At the elbow end of a rover's upper arm, a round aluminium socket, 40 mm outside, 45 mm tall and with a 1.9 mm wall, stands square in the middle of a base 86 mm long and 50 mm wide. Two braces a year are needed, one at each side along the base's length, to stiffen that corner when a sideways jolt of 1 g on the stretched forearm bends it with 27 Nm; there is already a weld round the socket's foot.

The base leaves 23 mm on each side of the socket, and that sets the brace's foot: 20 mm long, with 3 mm left for the weld to run out. The two feet then end 80 mm apart, but their welds run from 3 to 20 mm out from the socket, so the middles of these are only 40 + 2 x 11.5 = 63 mm apart. 27 Nm becomes 27 / 0.063 = 430 N at each, if the braces took it all.

It is a flat triangle of 3.04 mm 6061-T6, which welds to its aluminium neighbours, cut by laser. A much thicker plate would draw heat away from the seam while the socket's thin wall melts.

It climbs 38 mm, most of the socket's height, and stops 7 mm below the rim. The inner corner is cut off by 3 mm to pass over the weld already there. The two outer tips are left 3 mm wide, because a sharp point would burn away in welding.

CAD program (CadQuery, mm):

```python
"""Gusset."""

import cadquery as cq

THIN = 3.04

gusset = (
    cq.Workplane("XY")
    .polyline([(3, 0), (20, 0), (20, 3), (3, 38), (0, 38), (0, 3)])
    .close()
    .extrude(THIN)
)

result = gusset
```
